Four of these run on the flat aluminium lips inside a crane rail and carry a tractor, each with up to 520 N at 78 rpm. Measured outward from the rail's middle, the lip begins at 12 mm and the rail's wall stands at 40; the axle lies 45 above the lip, with 100 mm of clear height inside the rail. The wheel body sits on a knurled steel ring, 33 mm outside and 25 in its eye, which reaches from 18.5 to 31 and takes a 28 mm bearing from the wall's side. It should run quietly in dust and damp, and 2,000 are needed a year.

Quiet running on aluminium calls for plastic, and 2,000 a year pay for a mould. PA6 is injected round the steel ring, which holds the bearing's fit when the nylon swells or creeps.

The roller is 90 mm in diameter with a tread 13 mm wide. The mould parts 10 mm from the inner face, and 1 degree of draft each way turns the tread into a slight crown. Its top lies over the 3.2 mm web, so the load goes straight into the web and doesn't tilt the rim.

Ten ribs on each side, 2.5 mm thick, join a 4 mm rim to the 40 mm hub. The outer ribs stand between the inner ones, so no two cross at the web and leave a thick spot that could sink or void. The hub reaches 17.5 mm from the inner face and wraps the ring's outer end, with a mouth wide enough for the bearing.

CAD program (CadQuery, mm):

```python
"""Roller. Its inner face lies on z = 0, 16.5 mm from the rail's middle, and z points to the rail's wall. The mould parts at the web, so the tread's draft is a crown over it: 520 N make 14 MPa of tension in the rim."""

import math
import cadquery as cq

ROLLER_D, ROLLER_W, ROLLER_HUB_D, ROLLER_HUB_H, ROLLER_EYE = 90, 13, 40, 17.5, 24
ROLLER_WALL, RIB_T = 4, 2.5  # thicker ones would leave voids where they meet
ROLLER_WEB = 3.2
ROLLER_CROWN = 10
RIBS, DRAFT = 10, 1
ROLLER_BEARING = (12, 28, 8)  # 6001
ROLLER_SEAT = ROLLER_BEARING[1] - 0.02
CORE_D = 33
CORE_FROM = 2
CORE_TO = 14.5


def section(points):
    """The half section of a round piece through corners (radius, z) or (radius, z, fillet)."""
    sketch = cq.Sketch().polygon([p[:2] for p in points + points[:1]])
    for p in points:
        if len(p) > 2:
            sketch = sketch.vertices(cq.NearestToPointSelector((p[0], p[1], 0))).fillet(p[2]).reset()
    return sketch


def polar(radius, angle):
    return radius * math.cos(math.radians(angle)), radius * math.sin(math.radians(angle))


def pocket_profile(hub, rim, grow=0):
    """The outline of the room between two ribs, widened by grow on every side."""
    return (
        cq.Sketch()
        .circle(rim + grow)
        .circle(hub - grow, mode="s")
        .rect(2 * ROLLER_D, RIB_T - 2 * grow, mode="s")
        .rect(2 * ROLLER_D, RIB_T - 2 * grow, angle=360 / RIBS, mode="s")
        .polygon([(0, 0), (ROLLER_D, 0), polar(ROLLER_D, 360 / RIBS), (0, 0)], mode="i")
        .vertices()
        .fillet(0.7 * RIB_T / 2 + grow)
    )


def roller_pocket(hub, rim):
    """The room between two ribs, from the web outward."""
    half = RIB_T / 2
    grow = ROLLER_W * math.tan(math.radians(DRAFT))
    return (
        cq.Workplane("XY")
        .placeSketch(
            pocket_profile(hub, rim),
            pocket_profile(hub, rim, grow).moved(cq.Location((0, 0, ROLLER_W))),
        )
        .loft()
        .faces("<Z")
        .edges()
        .fillet(0.6 * half)
    )


radius, hub, core, mouth = ROLLER_D / 2, ROLLER_HUB_D / 2, CORE_D / 2, ROLLER_SEAT / 2 + 0.3
rim, web_top, slope = radius - ROLLER_WALL, ROLLER_W - 1, math.tan(math.radians(DRAFT))
tread = [(radius - ROLLER_CROWN * slope, 0, 1.2), (radius, ROLLER_CROWN), (radius - (ROLLER_W - ROLLER_CROWN) * slope, ROLLER_W, 1.2)]
profile = section([(ROLLER_EYE / 2, 0), *tread, (rim - 1, ROLLER_W), (hub + 1, ROLLER_HUB_H - 1),
                   (hub - 0.5, ROLLER_HUB_H, 1.5), (mouth + 0.1, ROLLER_HUB_H, 1), (mouth, CORE_TO), (core, CORE_TO), (core, CORE_FROM), (ROLLER_EYE / 2, CORE_FROM)])
part = cq.Workplane("XZ").placeSketch(profile).revolve(360, (0, 0, 0), (0, 1, 0))

pocket = roller_pocket(hub, rim)
inner = pocket.mirror("XY").translate((0, 0, web_top - ROLLER_WEB))
outer = pocket.translate((0, 0, web_top))
for i in range(RIBS):
    angle = i * 360 / RIBS
    part = part.cut(inner.rotate((0, 0, 0), (0, 0, 1), angle))
    # the outer ribs stand between the inner ones, so no two cross at the web
    part = part.cut(outer.rotate((0, 0, 0), (0, 0, 1), angle + 180 / RIBS))

result = part
```
